- A camera bracket straddles two cheeks and tilts on them. A servo's horn drives and locates one arm; this part is the bearing for the other.
- Datum: the outer face of the fixed cheek, which is 1 mm thick with a 3.4 mm hole.
- The moving arm is 1 mm thick and runs from 1.0 to 2.0 mm outside the cheek. Its hole is reamed to 5.0 mm.
- The part is fixed to the cheek at that hole, and must not turn.
- Load: about 0.5 N, half the weight of all that tilts. Motion: 110°, slow and occasional, without grease.
- After a sideways knock the arm may shift 1 mm at most.
- One in the year.

The horn already fixes the arm's position, so this bearing must support it without forcing it. That calls for a loose fit: 4.8 mm in the 5.0 mm hole, which absorbs small errors between the two axes.

Brass C360 runs dry against aluminium and turns cleanly, so the piece is turned, drilled and parted from bar.

The barrel is 2.8 mm long. Its end bears on the cheek, and an M3 screw with a lock nut clamps it there while the arm stays free. The arm has 1 mm of air on the cheek's side and 0.8 mm on the other, where an 8 mm flange, 0.8 mm thick, catches it. A knock therefore stops within the 1 mm allowed.

A 3.1 mm bore keeps the bush close to the screw. A 0.2 mm chamfer on the barrel's end helps it through the arm.

The model, in CadQuery:

```python
"""Pivot bush. Its origin is on the flange's inner face: the cheek's outer face, the datum, is at z = BUSH_L, and outward is -Z."""

import cadquery as cq

BUSH_D, BUSH_PLAY, BUSH_BORE, BUSH_L, BUSH_FLANGE, BUSH_FLANGE_T, BUSH_CHAMFER = 5, 0.2, 3.1, 2.8, 8, 0.8, 0.2

result = (
    cq.Workplane("XY")
    .circle((BUSH_D - BUSH_PLAY) / 2)
    .extrude(BUSH_L)
    .faces(">Z")
    .edges()
    .chamfer(BUSH_CHAMFER)
    .union(cq.Workplane("XY").circle(BUSH_FLANGE / 2).extrude(-BUSH_FLANGE_T))
    .faces(">Z")
    .workplane(origin=(0, 0, BUSH_L))
    .hole(BUSH_BORE)
)
```
